- Front, floor and roof of an outdoor control case on a robot. Separate side walls and a rear door frame close it.
- Datum: the lower front edge, at its middle.
- Units on the floor, each with two M4 screws 134 mm apart fore and aft: a controller 120 × 160 × 110 mm and a supply 120 × 60 × 80 mm.
- Each side wall needs a 140 mm square grille; on one wall it sits above a 94 mm high hatch.
- Feet below: M6 threads 45 and 177 mm back, 122 mm to either side.
- Roof handle: two M6 screws, 116 mm apart.
- Five cables enter from below, through two M16 and three M12 glands.
- Two pegs for hanging cable on the front.
- Room above the deck: 210 mm deep, 500 mm wide. Loaded case: 16 kg. 20 a year.

Three faces from one sheet leave only two bends and no seam at the roof's front edge, where rain runs. I laser-cut 2 mm DC01, which folds and welds well, and bend it to a C that is open at the back and sides.

Grille over hatch takes 234 mm, so 284 mm of height leaves room for edges and cables. The depth of 190 mm takes the units' feet. The width of 396 mm sets both units side by side and keeps a strip of floor for the glands, which all point down, away from rain.

The units' screws go into clinched M4 nuts in the floor, so one person can change a unit through the door. Feet and handle get plain 6.6 mm holes; lifting by the handle puts 80 N on each. Two 6 mm drains near the rear corners let out any water that gets past the filters.

The part in FreeCAD (millimetres):

```python
"""Case shell."""

import FreeCAD as App
import Part
from FreeCAD import Vector

DOWN = Vector(0, 0, -1)


def drilled(d, points, depth, along=DOWN):
    return [Part.makeCylinder(d / 2, depth, Vector(*p), along) for p in points]


BLIND_NUTS = {3: (4.2, 3.9, 6.3, 2, 8.2, 6.6), 4: (5.4, 5.2, 7.9, 2.2, 9.8, 8.2), 5: (6.4, 6.1, 8.7, 2.2, 9.8, 8.2), 6: (8.7, 7.8, 11, 3, 12.9, 11.3)}


def clinched(m, points, t, along=DOWN):
    return drilled(BLIND_NUTS[m][0], points, t, along)


def corners(x, y, z=0, about=(0, 0)):
    return [(about[0] + i * x, about[1] + j * y, z) for i in (-1, 1) for j in (-1, 1)]


UNIT_EAR = 7
UNITS = {"Motor controller": (140, 76, 40), "Contactor": (60, 50, 62), "Main fuse": (50, 30, 34), "Fuse": (80, 30, 34), "Drive fuses": (60, 50, 34),
         "Precharge relay": (24, 30, 30), "Converter 24 V": (110, 42, 34), "Converter 12 V": (110, 42, 34),
         "Vehicle controller": (130, 76, 40), "Safety relay": (100, 24, 76), "Arm controller": (120, 160, 110), "Arm supply": (120, 60, 80)}


def ears(unit, x=0, y=0, z=0):
    return [(x + s * (UNITS[unit][0] / 2 + UNIT_EAR), y, z) for s in (-1, 1)]


CASE_X = 213
CASE_L = 190
CASE_W = 400
CASE_H = 284
CASE_T = 2
CASE_INSIDE_W = CASE_W - 2 * CASE_T
CASE_DRAINS = [(176, s * 180, CASE_T) for s in (-1, 1)]
CASE_HANDLE_X = 100
CASE_HANDLE_SPAN = 116
PEGS = [(0, s * 178, 262) for s in (-1, 1)]
CASE_UNITS = [("Arm controller", 93, 28), ("Arm supply", 93, 163)]
GLANDS = {3: 12, 5: 12, 8: 16, 10: 16}  # cable: thread
CASE_GLANDS = {"arm": (100, -90, 10), "power": (100, -122, 8), "antenna": (72, -90, 3), "network": (130, -90, 5), "stop": (150, -112, 3)}
STAND_X = 324
STAND_HALF = 100
STAND_TOP_SCREW = 34
STAND_SCREW_Y = 122
CASE_SCREWS = corners(STAND_HALF - STAND_TOP_SCREW, STAND_SCREW_Y, CASE_T, (STAND_X - CASE_X, 0))
CASE_HOLES = (drilled(6.6, CASE_SCREWS, CASE_T) + drilled(6.6, [(CASE_HANDLE_X, s * CASE_HANDLE_SPAN / 2, CASE_H) for s in (-1, 1)], CASE_T)
              + drilled(6, CASE_DRAINS, CASE_T) + drilled(4.5, PEGS, CASE_T, Vector(1, 0, 0))
              + [h for x, y, d in CASE_GLANDS.values() for h in drilled(GLANDS[d] + 0.3, [(x, y, CASE_T)], CASE_T)])
CASE_NUTS = clinched(4, [p for unit in CASE_UNITS for p in ears(*unit, CASE_T)], CASE_T)


def block(length, width, height, inset, radius):
    """Box centred on y, with its two edges along y at the back rounded."""
    box = Part.makeBox(length, width, height, Vector(inset, -width / 2, inset))
    back = [e for e in box.Edges if abs(e.CenterOfMass.x - inset) < 1e-6 and abs(e.CenterOfMass.y) < 1e-6]
    return box.makeFillet(radius, back)


def fold(length, height, t, width):
    """Sheet of thickness t, bent to an inside radius of t."""
    outside = block(length, width, height, 0, 2 * t)
    inside = block(length, width + 2 * t, height - 2 * t, t, t)
    return outside.cut(inside)


t = CASE_T
width = CASE_INSIDE_W
holes = CASE_HOLES + CASE_NUTS

piece = fold(CASE_L, CASE_H, t, width)
result = piece.cut(holes)
Part.show(result)
```
